We need the piece that holds up the top of a round robot's frame at each seam of its skin, 4,000 a year. Measure heights from the base plate's top and radii from the robot's axis.

- Base plate: two M5 threads, 10 mm either side of centre, at radius 186.
- Upper plate: underside at 152 mm, one M4 screw from above at radius 202, 7.5 mm left of centre at two seams and right of it at the other two.
- Skin panels: seat on a flat face at radius 218.5, with M3 screws 4.8 mm either side at heights 25 and 112.
- Seam cover: two snap hooks 8 mm wide, 2.2 mm high over the barb. The lower catches downward behind an edge at 39.85 mm, the upper upward behind one at 97.15 mm. Their reach will be cut to suit you.

Each takes up to 250 N down and 25 N radially at the top when the loaded robot brakes. Indoor use.

All the joints lie on three flat faces, so one folded strip does the job: a web for the skin, a foot and a head. It is laser-cut from 4 mm S235, folded to a C and powder coated, with no tooling to pay for.

The 4 mm thickness gives the M4 threads in the head nearly six turns, and the M3 threads in the web eight. The strip is 40 mm wide. The load enters the head 14.5 mm from the web's middle, so 250 N bends the web with 3.6 N m, or 43 MPa across a hook slot. The radial 25 N acts 112 mm above the lower slot and adds 2.8 N m, or about 33 MPa, there. The sum, 77 MPa, is far below the yield point of 235 MPa.

The bends have a 4 mm inside radius. The foot is 40 mm long and the head 24 mm, which brings the screws onto flat metal. Foot holes are 6 mm for M5, so the upright can be shifted to meet the upper plate before tightening. The hook slots are 8.6 × 4.5 mm, with their catching edges at the given heights.

CAD program (CadQuery, mm):

```python
"""Upright. The web's outer face lies at y = 0 and looks to -y; the foot stands on z = 0."""

import cadquery as cq

CLEAR = {3: 3.4, 4: 4.5, 5: 5.5, 6: 6.6}  # ISO 273 medium clearance holes

DRUM_Z = 262
SEAM_SCREWS = [(aside, z) for aside in (-4.8, 4.8) for z in (131, 218)]
HOOK_ZS = (146, 203)
HOOK_W = 8
HOOK_HOLE = 4.5
HOOK_PLAY = 0.15
BASE_Z = 100
BASE_T = 6
FLOOR_Z = BASE_Z + BASE_T
UPPER_T = 4
UPPER_Z = DRUM_Z - UPPER_T
UPPER_SCREW_OUT, UPPER_SCREW_ASIDE = 202, 7.5
UPRIGHT_OUT, UPRIGHT_W, UPRIGHT_T = 218.5, 40, 4
UPRIGHT_FOOT, UPRIGHT_HEAD, FOOT_SCREW_OUT, FOOT_SCREW_ASIDE = 40, 24, 186, 10


def folded(t, one, other, width):
    """Folded sheet from the corners of its inner and outer faces; the inner corners take the radius t."""
    sheet = cq.Workplane("YZ").polyline([*one, *reversed(other)]).close().extrude(width / 2, both=True)
    sheet = sheet.edges("|X").edges(">>Y[1]").fillet(t)
    return sheet.edges("|X").edges("<Y").fillet(2 * t)


high, t = UPPER_Z - FLOOR_Z, UPRIGHT_T
inner = [(UPRIGHT_FOOT, t), (t, t), (t, high - t), (UPRIGHT_HEAD, high - t)]
outer = [(UPRIGHT_FOOT, 0), (0, 0), (0, high), (UPRIGHT_HEAD, high)]
upright = folded(t, inner, outer, UPRIGHT_W)

seam_holes = (
    cq.Workplane("XZ")
    .pushPoints([(aside, z - FLOOR_Z) for aside, z in SEAM_SCREWS])
    .circle(3 / 2)
    .extrude(-t)
)
hook_holes = (
    cq.Workplane("XZ")
    .pushPoints([(0, z - FLOOR_Z + way * (HOOK_HOLE / 2 - HOOK_PLAY)) for z, way in zip(HOOK_ZS, (1, -1))])
    .rect(HOOK_W + 0.6, HOOK_HOLE)
    .extrude(-t)
)
upright = upright.cut(seam_holes).cut(hook_holes)

for out, aside, z, d in (
    (FOOT_SCREW_OUT, FOOT_SCREW_ASIDE, 0, CLEAR[5] + 0.5),
    (UPPER_SCREW_OUT, UPPER_SCREW_ASIDE, high - t, 4),
):
    screw_holes = (
        cq.Workplane("XY", origin=(0, UPRIGHT_OUT - out, z))
        .pushPoints([(-aside, 0), (aside, 0)])
        .circle(d / 2)
        .extrude(t)
    )
    upright = upright.cut(screw_holes)

result = upright
```
